- Stub axle for an undriven front wheel of a powered wheelchair, held on one side only.
- Datum: outer face of a steel plate on the suspension arm, z outward.
- Support: a reamed 15 mm bore through the arm, from z = −38 to −4, then a 15.2 mm hole in the plate, up to 0.
- Wheel: two ball bearings of 15 mm bore and 9 mm width, at z = 25 to 34 and 54 to 63, with a loose spacer between their inner rings. The wheel's centre plane is at z = 44.
- The wheel should come off with a single screw from the arm's inner side.
- Worst load: 1,000 N upward, half the laden chair on this wheel at a kerb. The wheel slips sideways freely, so side load is small.
- Wet and muddy; 6,000 a year.

Bending is greatest where the axle enters the arm's bore: 1,000 N × 48 mm = 48 N·m. On a 15 mm section that is 145 MPa, which tempered 42CrMo4 carries with a wide margin for shocks. It is turned from bar and blackened. Blackening alone does not keep rust off in wet and mud, and rust would bind the axle in the arm. Its length in the bore is therefore greased when it is fitted, and again whenever the wheel has been off. The threads are kept clean for their threadlocker.

A collar 20 mm across fills the space from z = 0 to 25. One end of it bears on the plate and the other on the first inner ring, so it sets the wheel's place without loose spacers there.

Each end has an M8 thread 17 mm deep. The axle is 100 mm long and stops 0.5 mm short of the arm's inner face and of the outer bearing. The washers therefore clamp the arm and the bearing stack, not the axle's ends. With the inner screw out, axle and wheel draw off together, and the bearings stay undisturbed. Chamfers lead both ends into their bores.

The inner screw is set in medium threadlocker. Once the clamp slackens, an axle that is round all along could turn with it in the bore, and the wheel might not come off. The collar therefore has two flats 17 mm across, from z = 8 to 17, for a spanner that holds the axle while the screw is undone. The spanner's handle lies in the gap between two of the wheel's large rollers.

CAD program (CadQuery, mm):

```python
"""Front axle. z runs outward from the chair's centre plane; the brief's datum, the plate's outer face, is at z = 239 here."""

import cadquery as cq

PITCH = {3: 0.5, 4: 0.7, 5: 0.8, 6: 1, 8: 1.25, 10: 1.5}

BEAM_W = (210, 226)
SWING_W, SWING_HALF = sum(BEAM_W) / 2, 17
AXLE_D = 15
GUARD_PLATE_W, GUARD_PLATE_THICK = SWING_W + SWING_HALF, 4
FRONT_GUARD_W0 = GUARD_PLATE_W + GUARD_PLATE_THICK
OMNI_W = 283
STAR_HUB = 19
AXLE_ENDS = (SWING_W - SWING_HALF + 0.5, OMNI_W + STAR_HUB - 0.5)
FLATS, FLATS_W = 17, (FRONT_GUARD_W0 + 8, FRONT_GUARD_W0 + 17)  # on the collar: a spanner holds the axle here while the inner screw is undone
AXLE = [
    (0, AXLE_ENDS[0]),
    (6.8, AXLE_ENDS[0]),
    (AXLE_D / 2 - 0.01, AXLE_ENDS[0] + 0.7),
    (AXLE_D / 2 - 0.01, FRONT_GUARD_W0),
    (10, FRONT_GUARD_W0),
    (10, OMNI_W - STAR_HUB),
    (AXLE_D / 2 - 0.005, OMNI_W - STAR_HUB),
    (AXLE_D / 2 - 0.005, AXLE_ENDS[1] - 0.7),
    (6.8, AXLE_ENDS[1]),
    (0, AXLE_ENDS[1]),
]
TAP_D, TAP_DEPTH = 8, 17


def turned(profile):
    """A solid of revolution about z, from its half section (radius, z)."""
    return cq.Workplane("XZ").polyline(profile).close().revolve(360, (0, 0), (0, 1))


def tapped(d, depth):
    """A blind tapped hole, going up from z = 0, with its pilot drill's point."""
    drill = round(d - PITCH[d] + 0.01, 1)
    deep = depth + 3 * PITCH[d]
    return turned([
        (0, -0.01),
        (d / 2, -0.01),
        (d / 2, depth),
        (drill / 2, depth),
        (drill / 2, deep),
        (0, deep + 0.3 * drill),
    ])


blank = turned(AXLE)  # greased in the arm's bore when it is fitted, with the threads kept clean
flats = (
    cq.Workplane("XY", origin=(0, 0, FLATS_W[0]))
    .pushPoints([(0, FLATS / 2 + 2.5), (0, -FLATS / 2 - 2.5)])
    .rect(24, 5)
    .extrude(FLATS_W[1] - FLATS_W[0])
)
bore = tapped(TAP_D, TAP_DEPTH)

result = (
    blank.cut(flats)
    .cut(bore.translate((0, 0, AXLE_ENDS[0])))
    .cut(bore.rotate((0, 0, 0), (1, 0, 0), 180).translate((0, 0, AXLE_ENDS[1])))
)
```
